A satellite receiver with a built-in compass, 72 mm across, 23 mm high and 50 g, has to stand above a drone's hub plate, at least 55 mm clear of it because motor currents run below. With the pedestal's centre on the plate as datum, the plate has four M3 screws from below at (±6, ±18); the receiver has three M3 threads underneath on a 60 mm circle, and its 3 mm cable leaves its centre downward and must come out aft, low down. The battery's face is 44 mm aft of the centre and propeller tips pass 64 mm from that centre; it lives outdoors in full sun, and 20 are needed a year.

With 50 g on top, strength isn't the question; height, the cable and access to the screws are. I print it upright in ASA, which stands the sun. Its hollow, flared shape would be dear to machine, and 20 a year don't pay for a mould.

The stem is a tube 48 mm in diameter with a 2.4 mm wall. It flares from 45 mm up to a dish 80 mm across, which leaves 4 mm to the battery. The receiver sits 63 mm above the plate in a 72.6 mm recess, and a 7 mm rim keeps it centred.

Its three screws go up through 3 mm of plastic on local bosses. Pockets cut through the flare make room for their heads and a driver from below. The cable drops through the hollow stem and leaves by a 12 mm hole facing aft, 13 mm above the plate. The 6 mm floor has four 4 mm holes for threaded inserts, as screws cut into plastic wouldn't last many removals.

The model, in CadQuery:

```python
"""Receiver pedestal."""

import math
import cadquery as cq

PRINTED_CLEAR = 3.4
INSERT_D = 4
PEDESTAL_D = 48
PEDESTAL_WALL = 2.4
PEDESTAL_FLOOR = 6
PEDESTAL_BOLTS = (12, 36)
DISH_D, DISH_FLARE_Z, DISH_SEAT_Z, DISH_H = 80, 45, 63, 70
FOOT_R, FLARE_R, DISH_R, RIM_R = 2, 8, 6, 3
DISH_LEDGE, DISH_BOSS_D, HEAD_POCKET_D = 3, 11.6, 6.6
PUCK_D = 72
PUCK_PCD = 60
PEDESTAL_WAY_D, PEDESTAL_WAY_Z = 12, 13


def corners(length, width, x=0):
    return [(x + i * length / 2, j * width / 2) for i in (-1, 1) for j in (-1, 1)]


def polar(r, angle, across=0):
    c, s = math.cos(math.radians(angle)), math.sin(math.radians(angle))
    return (r * c - across * s, r * s + across * c)


PUCK_SCREWS = [polar(PUCK_PCD / 2, 60 + 120 * k) for k in range(3)]

stem, dish, inner, ledge = PEDESTAL_D / 2, DISH_D / 2, PEDESTAL_D / 2 - PEDESTAL_WALL, PUCK_D / 2 - DISH_LEDGE
hollow = (
    cq.Workplane("XZ")
    .polyline([(0, PEDESTAL_FLOOR), (inner, PEDESTAL_FLOOR), (inner, DISH_FLARE_Z + 1), (ledge, DISH_SEAT_Z - 7), (ledge, DISH_SEAT_Z), (0, DISH_SEAT_Z)])
    .close()
    .revolve(360, (0, 0, 0), (0, 1, 0))
    .cut(cq.Workplane("XY").pushPoints(PUCK_SCREWS).circle(DISH_BOSS_D / 2).extrude(DISH_H))
)
blends = {(stem, 0): FOOT_R, (stem, DISH_FLARE_Z): FLARE_R, (dish, DISH_SEAT_Z - 4): DISH_R, (dish, DISH_H): RIM_R}
pedestal = (
    cq.Workplane("XZ")
    .polyline([(0, 0), *blends, (PUCK_D / 2 + 0.3, DISH_H), (PUCK_D / 2 + 0.3, DISH_SEAT_Z), (0, DISH_SEAT_Z)])
    .close()
    .revolve(360, (0, 0, 0), (0, 1, 0))
)
for (radius, z), r in blends.items():
    pedestal = (
        pedestal.edges("%CIRCLE")
        .filter(lambda e: abs(e.radius() - radius) < 0.01 and abs(e.Center().z - z) < 0.01)
        .fillet(r)
    )

inserts = cq.Workplane("XY").pushPoints(corners(*PEDESTAL_BOLTS)).circle(INSERT_D / 2).extrude(PEDESTAL_FLOOR)
screws = cq.Workplane("XY", origin=(0, 0, DISH_SEAT_Z)).pushPoints(PUCK_SCREWS).circle(PRINTED_CLEAR / 2).extrude(-3)
pockets = (
    cq.Workplane("XY", origin=(0, 0, DISH_SEAT_Z - 3))
    .polarArray((PUCK_PCD + DISH_D + 4) / 4, 60, 360, 3)
    .slot2D((DISH_D + 4 - PUCK_PCD) / 2 + HEAD_POCKET_D, HEAD_POCKET_D)  # pockets for the screws' heads
    .extrude(DISH_FLARE_Z - DISH_SEAT_Z)
)
way = cq.Workplane("YZ", origin=(0, 0, PEDESTAL_WAY_Z)).circle(PEDESTAL_WAY_D / 2).extrude(PEDESTAL_D)

result = pedestal.cut(hollow).cut(inserts).cut(screws).cut(pockets).cut(way)
```
